- Front of a hand-held robot control, used in rain.
- Datum: centre of the joint with the shell, which is 340 × 230 mm with 22 mm corners.
- A sealing cord lies in the shell's rim, inside the screws, and needs a flat face to press on.
- M4 screws come from the shell and reach 6 mm past the joint, at x = ±43 and ±129, y = ±104, and at x = ±159, y = 0.
- Touch panel centred at x = 22: glass 250 × 186 × 2.5 mm with 7 mm corners, sealed all round; the body behind is 238 × 174 mm.
- Emergency stop at (-138, -72): 22.3 mm hole, with a notch for its key, 3.2 mm wide and reaching 13 mm from the hole's centre. It clamps at most 6 mm, of which its collar takes 2. Its contact block is round, 29 mm across, for the first 8 mm behind the panel, then 30 mm square.
- 20 a year.

Twenty a year do not pay for a mould, so the bezel is milled from ABS sheet, which is light and tough enough for a hand-held case.

It is 10 mm thick because of the screws. They end in threaded inserts in blind holes 7.5 mm deep, which leave 2.5 mm of closed skin, so no water comes in past a thread. The underside stays flat along the cord.

The glass lies in a 3 mm recess, 0.5 mm below the face and so guarded from knocks. A ledge of about 5 mm all round takes the adhesive bead. The 240 × 176 mm opening clears the panel's body.

Ten millimetres are too much for the stop button, so a 40 mm pocket from behind thins the bezel to 4 mm: with the collar, exactly its limit of 6. The outer edge has a 2.5 mm chamfer for the hands.

CAD program (CadQuery, mm):

```python
"""Pendant bezel."""

import cadquery as cq

STOP_HOLE = 22.3
STOP_NOTCH = (3.2, 13)
PENDANT = (340, 230, 50)
PENDANT_R = 22
BEZEL_T = 10
BEZEL_EDGE = 2.5
PENDANT_SCREW_IN = 11
PENDANT_PITCH = 86
INSERT = (5, 6)
INSERT_HOLE = 7.5
SCREEN, SCREEN_X, SCREEN_RIM = (250, 186), 22, 5
PENDANT_STOP = (-138, -72)
STOP_LAND = 4
STOP_ROOM = 40
PENDANT_SCREWS = [*(((k - 1.5) * PENDANT_PITCH, side * (PENDANT[1] / 2 - PENDANT_SCREW_IN)) for side in (-1, 1) for k in range(4)), *((end * (PENDANT[0] / 2 - PENDANT_SCREW_IN), 0) for end in (-1, 1))]


def rounded_plate(width, height, thickness, radius):
    return cq.Workplane("XY").rect(width, height).extrude(thickness).edges("|Z").fillet(radius)


bezel = rounded_plate(*PENDANT[:2], BEZEL_T, PENDANT_R).faces(">Z").edges().chamfer(BEZEL_EDGE)

window = rounded_plate(SCREEN[0] - 2 * SCREEN_RIM, SCREEN[1] - 2 * SCREEN_RIM, BEZEL_T, 7)
recess = rounded_plate(SCREEN[0] + 0.6, SCREEN[1] + 0.6, 3, 7)
bezel = bezel.cut(window.translate((SCREEN_X, 0, 0))).cut(recess.translate((SCREEN_X, 0, BEZEL_T - 3)))

stop = cq.Workplane("XY").center(*PENDANT_STOP)
bezel = (
    bezel.cut(stop.circle(STOP_HOLE / 2).extrude(BEZEL_T))
    .cut(stop.slot2D(2 * STOP_NOTCH[1] + 0.6, STOP_NOTCH[0]).extrude(BEZEL_T))  # a notch on each side, round from the cutter
    .cut(stop.circle(STOP_ROOM / 2).extrude(BEZEL_T - STOP_LAND))
)

bezel = bezel.cut(cq.Workplane("XY").pushPoints(PENDANT_SCREWS).circle(INSERT[0] / 2).extrude(INSERT_HOLE))

result = bezel
```
